The open end of an actuator's cylinder needs a head that guides the rod, keeps dirt out and stops the stroke. Measure from the tube's end face, plus outward.

- Tube: 75 mm outside, 64 mm bore; its mouth has a 67 mm centring bore 6 mm deep, then an M66 × 1.5 thread down to −20 and beyond
- Rod: 45 mm, must touch only its bush and wiper
- Bush: 50 mm outside, 25 mm long, pressed in from the inner end
- Wiper: 55 mm outside, 7 mm deep, with a lip standing 3 mm proud
- Stop face at −20, struck by a cushion ring 44 to 54 mm across that absorbs up to 260 J in 16 mm
- The rod's end fitting comes as close as +26 when drawn in hard against the far cushion
- The rod is greased from outside through an M6 nipple
- Fitted and removed by hand tool, indoors; 360 a year

The rod guide must be true to the tube, so the pilot, the face that meets the tube, the thread and the bush seat are turned in one chucking from 6061-T6 bar.

A 66.97 mm pilot, 5 mm long, centres the head, and the M66 × 1.5 thread behind it holds it. A few spots of low-strength thread locker keep it from working loose; spread all round so large a thread, it would hold too fast for a hook spanner. If the cushion's force rises evenly, its peak is 2 × 260 / 0.016 = 32.5 kN. The thread relief, 63.8 mm outside and 50 mm inside, sees at most 26 MPa.

The bush seat ends at a shoulder with a 46 mm bore. That backs the bush when the cushion strikes it, and keeps the rod 0.5 mm clear. The 10 mm between bush and wiper holds grease, fed by a threaded M6 hole.

Outside, the head is 75 mm like the tube and tapers to 64 mm at +22. Two blind 6 mm holes take a hook spanner.

The model, in build123d:

```python
"""Nose: the head of the cylinder. z runs outward from the actuator's lower joint; the tube's end face, the brief's datum, lies at z = 638."""

from collections import namedtuple
from build123d import *

STROKE = 360
RUNNING = 0.03
CASE_Z = 105
CASE_H = 45
CASE_TOP = CASE_Z + CASE_H
TUBE_D = 75
TUBE_THREAD = 66
TUBE_PILOT = 67
TUBE_PILOT_L = 5
SPIGOT_L = 20
FINE, RELIEF_W, RELIEF_UNDER = 1.5, 3, 2.2  # the thread's pitch, its relief's width, and how far the relief's diameter lies under the thread's
CUSHION_H = 36
CARRIER_Z = CASE_TOP + CUSHION_H
CARRIER_L = 36
NECK_Z = CARRIER_Z + CARRIER_L
ROD_D = 45
NOSE_FOOT = NECK_Z + CUSHION_H + STROKE
NOSE_Z, NOSE_L, NOSE_TIP_D, NOSE_TAPER = NOSE_FOOT + SPIGOT_L, 22, 64, 7
BUSH_D = 50
BUSH_L = 25
WIPER_D = 55
WIPER_H = 7
PITCH = {3: 0.5, 4: 0.7, 5: 0.8, 6: 1, 8: 1.25, 10: 1.5, 12: 1.75, 16: 2, 24: 3}
UNDER_REAMER = 0.6  # a blind hole is drilled so much deeper than it is reamed
DOWN = (0, 0, -1)
Round = namedtuple("Round", "outside inside threads", defaults=((), ()))  # a turned outline: (diameter, z[, chamfer]), z rising
Bore = namedtuple("Bore", "at d depth along kind blind sink", defaults=(DOWN, "drill", False, ()))  # sink: (d,) a cone, (d, depth) a step


def polar(r, t, angle, z=0):
    return Vector(r, t, z).rotate(Axis.Z, angle)


def thread(male, d, pitch, start, end):
    start, end = [p if isinstance(p, tuple) else (0, 0, p) for p in (start, end)]
    return {"male": male, "d": d, "pitch": pitch, "from": list(start), "to": list(end)}


def chamfered(outline):
    """The (diameter, z) points of a turned outline, with its chamfers cut."""
    points = []
    for k, (d, z, *edge) in enumerate(outline):
        for other in (outline[k - 1], outline[k + 1]) if edge else ():
            way = Vector((other[0] - d) / 2, other[1] - z).normalized() * edge[0]
            points.append((d + 2 * way.X, z + way.Y))
        points += [] if edge else [(d, z)]
    return points


def half_section(shape):
    inside = shape.inside or [(0, z) for d, z, *_ in (shape.outside[0], shape.outside[-1]) if d]
    with BuildSketch(Plane.XZ) as sketch:
        with BuildLine():
            Polyline([(d / 2, z) for d, z in chamfered(shape.outside) + chamfered(inside)[::-1]], close=True)
        make_face()
    return sketch.sketch


def barrel(d, start, end, edge=0.5, bore=False):
    """A plain diameter with both edges broken, as an outline."""
    face = d + (2 if bore else -2) * edge
    return [(face, start), (d, start + edge), (d, end - edge), (face, end)]


def cutter(hole):
    """The room of one hole. A blind thread has three pitches of core hole under it; a "point" hole ends in the drill's cone."""
    over = 0 if hole.blind else 0.5
    points = [(hole.d, -0.5), (hole.d, hole.depth + over)]
    if len(hole.sink) == 1:
        points[:1] = [(hole.sink[0], -0.5), (hole.sink[0], 0), (hole.d, (hole.sink[0] - hole.d) / 2)]
    elif hole.sink:
        points[:1] = [(hole.sink[0], -0.5), hole.sink, (hole.d, hole.sink[1])]
    if hole.kind == "tap" and hole.blind:
        core = round(hole.d - PITCH[hole.d] + 0.001, 1)
        points += [(core, hole.depth), (core, hole.depth + 3 * PITCH[hole.d])]
    if hole.kind == "ream" and hole.blind:
        points += [(hole.d - 0.2, hole.depth), (hole.d - 0.2, hole.depth + UNDER_REAMER), (0, hole.depth + UNDER_REAMER + 0.3 * hole.d)]
    if hole.kind == "point":
        points.append((0, hole.depth + 0.3 * hole.d))
    room = Solid.revolve(half_section(Round(points)).face(), 360, Axis.Z)
    return room.moved(Plane(hole.at, z_dir=hole.along).location)


def cutters(holes):
    return [cutter(hole) for hole in holes]


def spigot(d, pilot, pilot_l, length, shoulder, way):
    """From its shoulder outward: a pilot that centres the mate, a relief and a fine thread. Gives the outline, z rising, and the thread."""
    root, start = d - RELIEF_UNDER, pilot_l + RELIEF_W
    steps = [(pilot - RUNNING, 0), (pilot - RUNNING, pilot_l, 0.5), (root, pilot_l), (root, start), (d, start), *barrel(d, start, length, 1)[2:]]
    return [(size, shoulder + way * z, *edge) for size, z, *edge in steps][::way], thread(True, d, FINE, shoulder + way * length, shoulder + way * start)


TUBE_END = (TUBE_THREAD, TUBE_PILOT, TUBE_PILOT_L, SPIGOT_L)


def radial(outside, angle, z, d, depth, kind="drill", blind=False):
    return Bore(tuple(polar(outside / 2, 0, angle, z)), d, depth, tuple(polar(-1, 0, angle)), kind, blind)


NOSE_TOP, (NOSE_SPIGOT, NOSE_THREAD) = NOSE_Z + NOSE_L, spigot(*TUBE_END, NOSE_Z, -1)
NOSE = Round(
    [*NOSE_SPIGOT, (TUBE_D, NOSE_Z, 0.5), (TUBE_D, NOSE_TOP - NOSE_TAPER), (NOSE_TIP_D, NOSE_TOP)],
    [*barrel(BUSH_D, NOSE_FOOT, NOSE_Z, bore=True)[:2], (BUSH_D, NOSE_FOOT + BUSH_L), (ROD_D + 1, NOSE_FOOT + BUSH_L), (ROD_D + 1, NOSE_TOP - WIPER_H),
     (WIPER_D, NOSE_TOP - WIPER_H), *barrel(WIPER_D, NOSE_Z, NOSE_TOP, bore=True)[2:]],
    [NOSE_THREAD],
)
NOSE_HOLES = [
    radial(TUBE_D, 0, (NOSE_FOOT + BUSH_L + NOSE_TOP - WIPER_H) / 2, 6, (TUBE_D - ROD_D - 1) / 2, "tap"),  # grease for the rod
    *[radial(TUBE_D, a, NOSE_Z + 8, 6, 5, "point", True) for a in (90, 270)],  # for a hook spanner
]
shape = NOSE
holes = NOSE_HOLES

with BuildPart() as piece:
    revolve(half_section(shape), Axis.Z)
    if holes:
        add(cutters(holes), mode=Mode.SUBTRACT)

result = piece.part
```
